In a gripper made 1,500 times a year, two of these turn a slider's lift into the sideways push of a finger. From the pivot at mid-stroke, on a 5 mm pin along y, the slider's 2.97 mm trunnion lies 20.3 mm toward -x, between the slider's flat at y 7.5 and y 10, and moves 4.2 mm up and 4.7 mm down with 62 N; the finger's pocket, 6 mm long in x and 6.6 mm wide about y 0, lies 17.3 mm below and moves 3.5 mm to one side and 3.9 to the other against 65 N. The body leaves y -4.1 to 10.1 round the pivot and 4.1 mm above it, and for an arm to the trunnion y 6.7 to 10.8 and 9 mm above the pivot; a rail window limits the lower part to y ±3, and the part must hook on the trunnion from the side before its pin goes in; play at both contacts should stay near 0.03 mm.

The two contacts lie in different planes, so this is a cranked lever: a hub 14 mm long, with one arm at its end and one about y 0. Small play and sliding contact call for a hard, ground part. I mill stainless 420 from both sides, harden it to 50 HRC and grind bore, fork and head.

The long arm is 2.4 mm thick and passes the slider's flat with 0.1 mm to spare while the hub stands midway in its room. The hub's end play can use that up; the two then touch, but nothing pushes the lever along its pin. It ends in an open fork 3 mm wide with a flared mouth, so it hooks on from the side and lets the trunnion slide along it as the lever swings.

The lower arm is 4 mm thick and 3.6 mm wide. Beside the hub it sees 65 × 13.3 / 8.6 = 100 MPa at full grip, and fillets of 3.2 mm widen it there. Its round head of 5.97 mm keeps the same fit in the pocket at every angle. The bore is 5.03 mm.

CAD program (CadQuery, mm):

```python
"""Lever. At mid-stroke, origin on the pivot. The input arm is cranked aside, to pass the slider."""

import math
import cadquery as cq

TRAVEL = 7  # of each finger
EDGE = 0.3  # broken edges
FIT = 0.03  # play at bore, fork and head
HEAD_POCKET = (6, 6.6, 1.05)
RACE_Z = 30.7
PIVOT_Z = 48
PIVOT_D = 5
NUT_TRAVEL = 8.4  # of the slider, a fifth more than a finger's
OUTPUT_ARM = PIVOT_Z - RACE_Z
SWING = math.degrees(math.asin(TRAVEL / 2 / OUTPUT_ARM))
INPUT_ARM = NUT_TRAVEL / 2 / math.tan(math.radians(SWING))
HUB_R, HUB_BACK, HUB_FRONT = 4, -4, 10
INPUT_T, INPUT_W, OUTPUT_T, OUTPUT_W = 2.4, 8, 4, 3.6
FORK_TIP, FORK_DEPTH, FORK_R, FORK_MOUTH, LEVER_FILLET = 1.4, 1.5, 0.8, 0.5, 3.2
TRUNNION_D, HEAD_D = 3, HEAD_POCKET[0] - FIT


def fork():
    """The slot of a lever's fork, with its flared mouth; it opens toward -x."""
    half, root, tip = TRUNNION_D / 2, FORK_DEPTH - INPUT_ARM, -INPUT_ARM - FORK_TIP
    flank = [(root, half), (tip + FORK_MOUTH, half), (tip, half + FORK_MOUTH), (tip - 3, half + FORK_MOUTH)]
    return (
        cq.Workplane("XZ", origin=(0, HUB_FRONT, 0))
        .polyline(flank + [(x, -y) for x, y in reversed(flank)])
        .close()
        .extrude(INPUT_T)
        .moveTo(root, 0)
        .circle(TRUNNION_D / 2 + 0.15)  # the grinding wheel runs out here
        .extrude(INPUT_T)
    )


def input_arm(thickness):
    """From the pivot toward -x, back from the hub's front; its fork is still closed."""
    length = INPUT_ARM + FORK_TIP
    return (
        cq.Workplane("XZ", origin=(0, HUB_FRONT, 0))
        .moveTo(-length / 2, 0)
        .rect(length, INPUT_W)
        .extrude(thickness)
        .edges("|Y and <X")
        .fillet(FORK_R)
    )


def output_arm(front, thickness):
    """With the hub, from the pivot down to the round head."""
    return (
        cq.Workplane("XZ", origin=(0, front, 0))
        .circle(HUB_R)
        .extrude(thickness)
        .moveTo(0, -OUTPUT_ARM / 2)
        .rect(OUTPUT_W, OUTPUT_ARM)
        .extrude(thickness)
        .moveTo(0, -OUTPUT_ARM)
        .circle(HEAD_D / 2)
        .extrude(thickness)
        .edges("|Y")
        .filter(lambda e: abs(abs(e.Center().x) - OUTPUT_W / 2) < 0.01)
        .fillet(LEVER_FILLET)
    )


lever = (
    cq.Workplane("XZ", origin=(0, HUB_FRONT, 0))
    .circle(HUB_R)
    .extrude(HUB_FRONT - HUB_BACK)
    .faces("<Y")
    .edges()
    .chamfer(EDGE)  # clears the corner of its pocket
    .union(input_arm(INPUT_T))
    .cut(fork())
    .union(output_arm(OUTPUT_T / 2, OUTPUT_T))
    .union(output_arm(HUB_FRONT, HUB_FRONT).intersect(input_arm(HUB_FRONT)))
)
for side in (">Y", "<Y"):
    lever = (
        lever.faces(side)
        .workplane(origin=(0, 0, 0))
        .cskHole(PIVOT_D + FIT, PIVOT_D + 2 * EDGE, 90, depth=HUB_FRONT)
    )

result = lever
```
